Noise from the compressor reaches the roof's steel skin above the dryer. Line that half of the roof; the other half is the cooling air's outlet and stays open. The roof is lowered onto the frame with its lining in place.

From the cabinet's middle, with x toward the air intake end and y toward the doors:
- The end panel's top fold reaches in to x −613.5.
- The top rails' flanges reach in to y −388.5 and y 368. The roof lies on these and on the fold.
- The cooler's header begins at x 65. It carries hot compressed air, so nothing may lie above it.
- A water separator at x 3, y −300 comes within 31.5 mm of the roof's underside.

The lining bears only its own weight, hanging. Room air is at 5 to 40 °C. Quantity: 800 a year, one per cabinet.

Nothing interrupts the skin in this area, so the lining is a plain rectangle of foam, 663.5 × 746.5 mm, cut from sheet. It is glued over its whole face, because it hangs.

Its thickness is 20 mm. Under it, 11.5 mm remains to the water separator, so the roof can be lowered without the foam catching.

The edges keep 5 mm away from the end panel's fold and from both rails' flanges. The roof must rest on that metal; foam caught between them would hold it up. Toward the cooler the sheet ends at x 55, 10 mm before the hot header.

The model, in CadQuery:

```python
"""Roof foam."""

import cadquery as cq

LENGTH, WIDTH, HEIGHT = 1290, 830, 1560
HALF_L, HALF_W = LENGTH / 2, WIDTH / 2
SHEET = 1.5
FOAM = 20
END_X = HALF_L - SHEET  # outer faces of the end panels
REAR_Y, FRONT_Y, TOP_Z = SHEET - HALF_W, 393, HEIGHT - SHEET  # the frame that the skins lie on
POST = 30
LIP_X = END_X - POST
CORE_X0 = 109
TANK = 44
COOLER_X0 = CORE_X0 - TANK

x0, x1 = 5 - LIP_X, COOLER_X0 - 10
y0, y1 = REAR_Y + POST, FRONT_Y - POST

result = cq.Workplane("XY", origin=(x0, y0, TOP_Z - FOAM)).box(x1 - x0, y1 - y0, FOAM, centered=False)
```
